A picking robot's battery stands on the flat aluminium floor of its cabinet, and needs a tray that keeps it from sliding fore and aft. The battery is 250 mm long in the driving direction, 460 mm wide and 200 mm high, weighs 26 kg and has square bottom edges. Two 30 mm straps hold it down. Measured from the battery's middle, their M4 screws pass into nuts in the floor at 70 mm fore and aft and 248 mm to each side, and the strap feet must rest on the tray. A hard stop at 1 g pushes the battery with 255 N. The cabinet is dry inside, and 20 trays are needed a year.

The battery needs a stop in front and behind, while the straps hold it sideways and down. One sheet with two folded lips does this without any joint. I choose 2 mm 5052 aluminium, which folds well and needs no coating in a dry cabinet.

- **Lips:** 22 mm high outside, along the whole tray. 255 N at their top edge bends them by 255 x 20 = 5,100 N mm. Over the battery's 460 mm that is 17 MPa.
- **Distance:** 255 mm between the lips. Each bend starts 0.5 mm outside the battery, so its square bottom edge stands on flat sheet and not on the radius.
- **Length:** 516 mm, which carries the tray 10 mm past the strap screws. The feet rest on it, and the same four screws hold strap and tray.
- **Holes:** 5 mm for M4, which leaves play to find the nuts in the floor.

The part in CadQuery (millimetres):

```python
"""Battery tray."""

import cadquery as cq

BATTERY = (250, 460, 200)
STRAP_X = 70
STRAP_FOOT = 18
TRAY_T = 2
TRAY_LIP = 22
CLEAR = {3: 3.4, 4: 4.5, 5: 5.5, 6: 6.6, 8: 9, 10: 11}

STRAP_POINTS = [(x, side * (BATTERY[1] / 2 + STRAP_FOOT)) for x in (-STRAP_X, STRAP_X) for side in (-1, 1)]


def tray():
    """Its lips stop the battery fore and aft."""
    t, r, w = TRAY_T, TRAY_T, BATTERY[1] / 2 + STRAP_FOOT + 10
    inside = BATTERY[0] + 1 + 2 * r
    hollow = (
        cq.Workplane("XY", origin=(0, 0, t))
        .box(inside, 2 * w + 2, TRAY_LIP, centered=(True, True, False))
        .edges("|Y and <Z")
        .fillet(r)
    )
    return (
        cq.Workplane("XY")
        .box(inside + 2 * t, 2 * w, TRAY_LIP, centered=(True, True, False))
        .edges("|Y and <Z")
        .fillet(r + t)
        .cut(hollow)
        # the lips' upper corners
        .edges("|X and >Z")
        .fillet(4)
        .cut(cq.Workplane("XY").pushPoints(STRAP_POINTS).circle((CLEAR[4] + 0.5) / 2).extrude(t + 1))
    )


result = tray()
```
